- One of two side walls of a slim oil-filled gear case that carries a tiller's rotor through the soil.
- Datum: the case's mounting flange, on its centreline. Distances run toward the rotor.
- The flange plate reaches from −146 to +152 mm.
- Idler pins, 25 mm, at 20, 157.5 and 247.5 mm.
- Rotor axis at 360 mm. Its bearing housing has a 99.94 mm spigot and six M8 bolts at 63 mm radius.
- A 5 mm thick wrap closes the case. Inside, it runs from ±103 mm at the flange to a 76 mm radius round the rotor.
- The tiller hood needs M10 threads at 91 mm, +60 and −40 mm.
- Oil drain and level plugs M12 at (33, −92) and (39, −45).
- Each idler pin loads the two walls with 19.7 kN between them.
- Blades reach 166 mm, and the wall's nose limits digging depth.
- 600 a year.

Everything outside the gears costs depth, so the wall ends only 3 mm beyond the wrap. That is enough of a ledge for an outside weld, and it keeps the nose at 84 mm radius. In uncut soil the blades then dig 166 − 84 = 82 mm before the case grounds.

The wall is 10 mm S235, laser-cut, tapped in a jig and bored on the mill. Each idler pin puts 9.9 kN into it: 9,900 / (25 x 10) = 40 N/mm². The same 10 mm holds the M8 and M10 threads and the M12 plugs without added bosses.

The soil's push on the rotor bends the case most at the flange. There the plate widens into ribs, to +146 and −140 mm, which carry the load out toward the flange's bolts.

Both walls have the same holes, so one blank serves left and right. Edges are dressed before painting.

The model, in build123d:

```python
"""Drive case side. x runs toward the rotor from the pivot of the arm that carries the case: the flange's face, where this wall begins, is at x = 229. y = 0 is the centreline."""

import math
from itertools import accumulate, pairwise
from build123d import *

def polar(radius, angle, centre=(0, 0)):
    return centre[0] + radius * math.cos(math.radians(angle)), centre[1] + radius * math.sin(math.radians(angle))


def bearing_to(a, b):
    return math.degrees(math.atan2(b[1] - a[1], b[0] - a[0]))


def ring_of(count, radius, first=0, centre=(0, 0)):
    return [polar(radius, first + k * 360 / count, centre) for k in range(count)]


TOOL_GEARS = (4, 17, 40)


def centres(pair):
    return pair[0] * (pair[1] + pair[2]) / 2


PIVOT = (-175, 458)
ARM_RISE = 4.4
ARM_JOINT = 205
JOINT_T = 12
LAY_U = centres(TOOL_GEARS)
TRAIN_MODULE = 5
TRAIN_TEETH = (17, 37, 18, 18, 27)
TRAIN_US = list(accumulate((centres((TRAIN_MODULE, a, b)) for a, b in pairwise(TRAIN_TEETH)), initial=LAY_U))
ARM_LENGTH = TRAIN_US[-1]
DRIVE_T = 10
DRIVE_MOUTH = 103
DRIVE_NOSE = 76
DRIVE_WRAP = 5
DRIVE_RIM = 3
DRIVE_PLUGS = [(262, -92), (268, -45)]  # drain and oil level
ROTOR_BOLT_R = 63
ROTOR_SPIGOT = 100


def on_arm(u, v):
    return polar(v, 90 - ARM_RISE, polar(u, 180 - ARM_RISE, PIVOT))


COWL_BOLTS = [on_arm(320, 60), on_arm(320, -40)]


def facing_up(edges):
    face = Face(Wire(edges))
    return face if face.normal_at().Z > 0 else -face


def outline(points):
    return facing_up([Edge.make_line(a, b) for a, b in zip(points, points[1:] + points[:1])])


def wraps(circles):
    """For each circle (x, y, r), taken anticlockwise: the angle at which a band meets it and how far it wraps. A negative r is a wheel outside the band."""
    leave = [bearing_to(a, b) - math.degrees(math.acos((a[2] - b[2]) / math.dist(a[:2], b[:2]))) for a, b in zip(circles, circles[1:] + circles[:1])]
    return [(start, (end - start) % 360 if c[2] >= 0 else -((start - end) % 360)) for c, start, end in zip(circles, leave[-1:] + leave, leave)]


def band_edges(circles, grow=0):
    arcs = [[polar(c[2] + grow, start + part * sweep, c) for part in (0, 0.5, 1)] for c, (start, sweep) in zip(circles, wraps(circles))]
    edges = []
    for arc, following in zip(arcs, arcs[1:] + arcs[:1]):
        if math.dist(arc[0], arc[1]) > 1e-3:
            edges.append(Edge.make_three_point_arc(*arc))
        edges.append(Edge.make_line(arc[2], following[0]))
    return edges


def band(circles, grow=0):
    """The face inside a band drawn tight round circles."""
    return facing_up(band_edges(circles, grow))


def holes(points, d):
    with Locations(*points):
        Hole(d / 2)


DRIVE_U = ARM_JOINT + 2 * JOINT_T

out = DRIVE_WRAP + DRIVE_RIM
ribs = outline([(DRIVE_U, -140), (DRIVE_U + 12, -140), (DRIVE_U + 70, -DRIVE_MOUTH), (DRIVE_U + 70, DRIVE_MOUTH), (DRIVE_U + 12, 146), (DRIVE_U, 146)])
with BuildPart() as part:
    extrude([band([(DRIVE_U, -DRIVE_MOUTH - out, 0), (ARM_LENGTH, 0, DRIVE_NOSE + out), (DRIVE_U, DRIVE_MOUTH + out, 0)]), ribs], DRIVE_T)
    holes([(ARM_LENGTH, 0)], ROTOR_SPIGOT)
    holes([(u, 0) for u in TRAIN_US[1:-1]], 25)
    holes(ring_of(6, ROTOR_BOLT_R, 30, (ARM_LENGTH, 0)), 8)
    holes([polar(math.dist(PIVOT, p), 180 - ARM_RISE - bearing_to(PIVOT, p)) for p in COWL_BOLTS], 10)
    holes(DRIVE_PLUGS, 12)

result = part.part
```
